- Vertical shaft on which a camera's yoke turns ±172°.
- Datum: the yoke's underside; depths run downward.
- Yoke: 2.5 mm sheet, 13.2 mm centre hole, three 3.4 mm holes on 11 mm radius at 90°, 215° and 325°.
- Two ball bearings, 15 mm bore: outer end faces of the inner rings at 5.4 and 26.1 mm. The upper ring is 17.9 mm across; its outer ring must not be touched.
- Spring washer and shim, 15 mm bore, from 26.1 to 27.5 mm.
- Belt wheel: from 27.5 mm, hub 5 mm long, bore 13.92 mm with one flat 5.96 mm from the axis, at 270° by the yoke's angles, which sets the wheel's home flag; it takes up to 140 N mm.
- A fixed stop stands 15.3 mm from the axis, its top at 3.2 mm. Free depth ends at 39 mm.
- Three cables, 2.5, 2 and 1.2 mm thick, pass through and twist; their plugs follow one by one.
- Worst bending: 3 N m. Quantity: 20,000 a year.

The cables decide this shaft. A 9 mm bore, chamfered 0.8 mm at both ends, gives them room to twist and leaves a 15 mm journal with 3 mm of wall. Under 3 N m that tube sees 3,000/288 = 10 MPa, so strength isn't the problem.

I turn it from free-cutting steel and blacken it. Knurled seat, journal, shoulder and bore come from one chucking, which keeps them concentric. The journal is 0.02 mm under size so that the inner rings slide on.

At the top a 29 mm flange, 3.5 mm thick, has three tapped M3 holes, and a 13 mm spigot centres the yoke. The flange passes the fixed stop with 0.8 mm. Below it a 17.8 mm shoulder touches only the inner ring.

The wheel presses onto a 14 mm knurled seat, so it has no backlash. One flat sets its angle, and a circlip holds it. The wall is still 1.5 mm behind the flat and 2.2 mm under the groove.

The model, in OpenSCAD:

```openscad
// Pan spindle. Its lower end is at z = 0 and the yoke's underside at z = 34.8; sizes ending in _Z are heights above the table.

$fn = 96;
eps = 0.01;

M3 = 3;
PINION_START = 6.5;
WHEEL_FLANGE = 1;
HUB_L = 5;
SEAT_D = 14;
SEAT_FLAT = 6;
SEAT_GROOVE = 13.4;
PAN_BEARING = [15, 24, 5, 26, 1.1];
DECK_TOP_Z = 26.5;
TOWER_Z = 42;
JOURNAL_PLAY = 0.02;
CLIP_SLOT = 1.1;
CLIP_LAND = 1.2;
SPINDLE_BORE = 9;
SPINDLE_SHOULDER = 17.8;
SPINDLE_FLANGE = 29;
SPINDLE_FLANGE_T = 3.5;
SPIGOT_D = 13;
SPIGOT_H = 2;
SPINDLE_MOUTH = 0.8;
SPINDLE_SCREWS = [for (a = [90, 215, 325]) [11 * cos(a), 11 * sin(a)]];  // uneven, so the frame fits one way
FRAME_Z = 48.5;
PAN_WHEEL_Z = DECK_TOP_Z - PINION_START + WHEEL_FLANGE;
SEAT_L = HUB_L + CLIP_SLOT + CLIP_LAND;
SPINDLE_Z = PAN_WHEEL_Z - SEAT_L;

// A solid of revolution about z through [radius, height] points.
module turned(points) {
    rotate_extrude() polygon(points);
}

// What is milled off a shaft, from its end at low, to leave a flat at each of those y.
module flats(heights, low, high) {
    for (y = heights)
        translate([-SEAT_D / 2, y + 2 * sign(y) - 2, low - eps])
            cube([SEAT_D, 4, high - low + eps]);
}

// Radius and length from the shaft's end: chamfer and circlip groove.
function seat_profile() =
    let (r = SEAT_D / 2, groove = SEAT_GROOVE / 2)
    [
        [r - 0.3, 0], [r, 0.3], [r, CLIP_LAND],
        [groove, CLIP_LAND], [groove, CLIP_LAND + CLIP_SLOT],
        [r, CLIP_LAND + CLIP_SLOT]
    ];

// Radius and height of the outside, from the lower end up.
function spindle_profile() =
    let (
        r = (PAN_BEARING[0] - JOURNAL_PLAY) / 2,
        shoulder = TOWER_Z + PAN_BEARING[4] - SPINDLE_Z,
        top = FRAME_Z - SPINDLE_Z
    )
    concat(seat_profile(), [
        [SEAT_D / 2, SEAT_L], [r, SEAT_L], [r, shoulder],
        [SPINDLE_SHOULDER / 2, shoulder],
        [SPINDLE_SHOULDER / 2, top - SPINDLE_FLANGE_T],
        [SPINDLE_FLANGE / 2, top - SPINDLE_FLANGE_T],
        [SPINDLE_FLANGE / 2, top], [SPIGOT_D / 2, top],
        [SPIGOT_D / 2, top + SPIGOT_H]
    ]);

// A turned piece with a cable bore that is chamfered at both ends.
module bored(profile, bore, mouth) {
    low = profile[0][1];
    high = profile[len(profile) - 1][1];
    r = bore / 2;
    turned(concat(profile, [
        [r + mouth, high], [r, high - mouth],
        [r, low + mouth], [r + mouth, low]
    ]));
}

module spindle() {
    difference() {
        bored(spindle_profile(), SPINDLE_BORE, SPINDLE_MOUTH);
        flats([-SEAT_FLAT], 0, SEAT_L);
        for (p = SPINDLE_SCREWS)
            translate([p[0], p[1], FRAME_Z - SPINDLE_Z - SPINDLE_FLANGE_T - eps])
                cylinder(d = M3, h = SPINDLE_FLANGE_T + 2 * eps);
    }
}

spindle();
```
